Two slim uprights divide the face of a white panelled headboard into three fields. Each lies on a backing board and fills the 426 mm between two horizontal members, which are 88 mm wide and stand 16 mm proud of the board; the uprights' centre lines are 480 mm apart, and the field between them should stay at least 400 mm wide. Wood screws of 4.8 mm arrive through the board on the centre line, 160 mm above and below mid-height, and reach 10 mm past it. No load is carried beyond the screws' own clamping, and the yearly need is 40,000.

This piece divides the face and carries almost nothing, so looks and screw cover decide it. A width of 45 mm, about half that of the horizontal members, makes it read as the lighter line and leaves a 435 mm field between the pair.

At 13 mm thick it sits 3 mm behind the horizontal members, so the butt joints show a clean step. It can't be much thinner: the screws reach 10 mm in, which leaves 3 mm over their tips. The two pilots are 3.5 mm across and stop at 10.5 mm, so 2.5 mm of face remains.

I make it in MDF, crosscut at 426 mm from a ripped strip with 1 mm eased long edges, drilled from the back and painted white. The pilots are symmetrical, so it fits either way up and in either place.

The model, in OpenSCAD:

```openscad
// Muntin.

$fn = 96;

FRAME_H = 602;
STRIP_W = 88;  // width of the horizontal members
MUNTIN_W = 45;
MUNTIN_T = 13;
EDGE_R = 1;  // eased long edges
MUNTIN_L = FRAME_H - 2 * STRIP_W;
SIDES = [-1, 1];
PILOT_D = 3.5;
MUNTIN_PILOT = 10.5;
MUNTIN_PITCH = 320;
MUNTIN_PILOTS = [for (k = SIDES) [0, k * MUNTIN_PITCH / 2]];
eps = 0.01;

module muntin() {
    difference() {
        rotate([90, 0, 0])
            linear_extrude(height = MUNTIN_L, center = true)
                translate([0, -MUNTIN_T / 2])
                    offset(r = EDGE_R)
                        square([MUNTIN_W - 2 * EDGE_R, MUNTIN_T - 2 * EDGE_R], center = true);

        for (p = MUNTIN_PILOTS)
            translate([p[0], p[1], -MUNTIN_PILOT])
                cylinder(d = PILOT_D, h = MUNTIN_PILOT + eps);
    }
}

muntin();
```
